- Carries the windings of a small flyback transformer that lies on a circuit board, and leads their ends to the board.
- Datum: board face, middle of the core; x along the core's legs.
- Core: an ETD29 pair, 31.6 mm long, 29.8 wide and 9.6 high, with a 9.5 mm round middle leg. Its window is 21.5 mm long and 22.7 mm across. Its axis lies 12 mm above the board.
- Windings and tape build up 4.4 mm over at least 18 mm of length.
- Eight wires of 1.1 mm serve as board pins, four for each side of the transformer.
- The bare core counts as live with the primary, up to 1,100 V. The secondary's bare wire ends must keep at least 10 mm from it through air.
- It must stand soldering of the pins.
- Two per product, 200,000 a year.

Soldering heat and 1,100 V point to flame-retardant PBT with 30% glass, moulded round the eight pins.

The bore is 10 mm at its middle and opens toward both ends, so two slides can leave it and the 9.5 mm leg slips in. The tube is 12 mm outside. Flanges 21.6 mm across give 4.8 mm of winding height for the 4.4 needed, and leave 18.8 mm between them. A slot in each lets the wire ends down to the pins.

The pin rails are 2.2 mm thick. On the primary side the pins stand at x = -15, under the core, which is harmless at the same potential. On the secondary side that would leave only a few millimetres. I run that rail 13 mm further out and put its pins at x = 28. A wire wrap 2.4 mm across then clears the core's end by 11 mm sideways and 3.6 mm in height, or 11.6 mm direct.

Small ribs on the rails reach up to the core's underside.

The flanges' feet need play between the core's outer legs. Level with the core's underside, 4.8 mm below the axis, the round window is 20.57 mm wide, and sintered cores vary by some tenths. Feet that spread to the flange's full width at the axis would be 20.56 mm wide at that level, and jam. So each foot is 19.2 mm wide at the height of the axis and tapers to 19 at the board. The round flange is then the widest part at the core's underside, at 19.35 mm, and clears the core by 0.6 mm a side.

The part in CadQuery (millimetres):

```python
"""Transformer bobbin. ETD29 bobbin, lying. The windings' ends pass through a slot in each flange to the pins."""

from math import radians, tan
import cadquery as cq

DRAFT, PIN_DRAFT = 0.5, 0.6  # of mouldings: walls, and cores and round faces
ETD = (31.6, 29.8, 9.6)
FORMER_BORE, FORMER_WALL, FORMER_FLANGE, FORMER_L, FORMER_D, FORMER_AXIS_H = 10, 1, 1.2, 21.2, 21.6, 12
FORMER_FOOT = 19
FORMER_SLOT = 11
PIN_RAIL = (7, 30, 2.2)
RAIL_REACH = 13  # the bare core counts as primary: the secondary's rail is so much longer, and its bare wraps lie 11 from the core
PRIMARY_R = FORMER_BORE / 2 + FORMER_WALL
WOUND_L = FORMER_L - 2 * FORMER_FLANGE


def pin_grid(columns, rows, pitch, row_pitch=0):
    return [((i - (columns - 1) / 2) * pitch, (j - (rows - 1) / 2) * row_pitch) for j in range(rows) for i in range(columns)]


def lean(height, angle=DRAFT):
    """How far a drafted wall leans over its height."""
    return height * tan(radians(angle))


def across_legs(x):
    return cq.Workplane("YZ", origin=(x, 0, FORMER_AXIS_H))


pins, size = [(x + RAIL_REACH * (x > 0), y) for x, y in pin_grid(2, 4, 30, 7.5)], 1.1

# Between the core's outer legs the foot stays narrower than the round flange
foot_top = FORMER_FOOT / 2 + lean(FORMER_AXIS_H)
foot = (
    across_legs(FORMER_L / 2)
    .polyline([(-foot_top, 0), (-FORMER_FOOT / 2, -FORMER_AXIS_H), (FORMER_FOOT / 2, -FORMER_AXIS_H), (foot_top, 0)])
    .close()
    .extrude(-FORMER_FLANGE)
)
slot_top = FORMER_SLOT / 2 - lean(FORMER_AXIS_H, 2 * DRAFT)
slot = (
    across_legs(FORMER_L / 2)
    .polyline([(-FORMER_SLOT / 2, -FORMER_AXIS_H), (FORMER_SLOT / 2, -FORMER_AXIS_H), (slot_top, 0), (-slot_top, 0)])
    .close()
    .extrude(-FORMER_FLANGE)
)
bobbin = across_legs(FORMER_L / 2).circle(FORMER_D / 2).extrude(-FORMER_FLANGE).union(foot).cut(slot)

# The flange thins both ways from the parting
for z in (-FORMER_D, FORMER_D):
    bobbin = bobbin.cut(
        cq.Workplane("XZ", origin=(WOUND_L / 2, 0, FORMER_AXIS_H))
        .polyline([(0, 0), (lean(z, PIN_DRAFT), z), (-lean(z, PIN_DRAFT), z)])
        .close()
        .extrude(FORMER_D, both=True)
    )

bobbin = bobbin.union(across_legs(0).circle(PRIMARY_R).extrude(FORMER_L / 2))

# Pin rail, with two ribs under the core
rail = cq.Workplane("XY", origin=(FORMER_L / 2, 0, 0)).box(*PIN_RAIL, centered=(False, True, False))
rib_h = FORMER_AXIS_H - ETD[2] / 2
ribs = (
    cq.Workplane("YZ", origin=(FORMER_L / 2, 0, rib_h / 2))
    .rarray(PIN_RAIL[1] - FORMER_WALL, 1, 2, 1)
    .rect(FORMER_WALL, rib_h)
    .extrude(3 * FORMER_WALL)
)
bore = cq.Solid.makeCone(
    FORMER_BORE / 2,
    FORMER_BORE / 2 + lean(FORMER_L / 2, PIN_DRAFT),
    FORMER_L / 2,
    pnt=cq.Vector(0, 0, FORMER_AXIS_H),
    dir=cq.Vector(1, 0, 0),
)
bobbin = bobbin.union(rail).union(ribs).cut(cq.Workplane(obj=bore)).mirror("YZ", union=True)

# The secondary's rail runs on, out from under the core
reach = (
    cq.Workplane("XY", origin=(FORMER_L / 2 + PIN_RAIL[0], 0, 0))
    .box(RAIL_REACH, PIN_RAIL[1], PIN_RAIL[2], centered=(False, True, False))
)
pin_holes = cq.Workplane("XY").pushPoints(pins).circle(size / 2).extrude(PIN_RAIL[2])

result = bobbin.union(reach).cut(pin_holes)
```
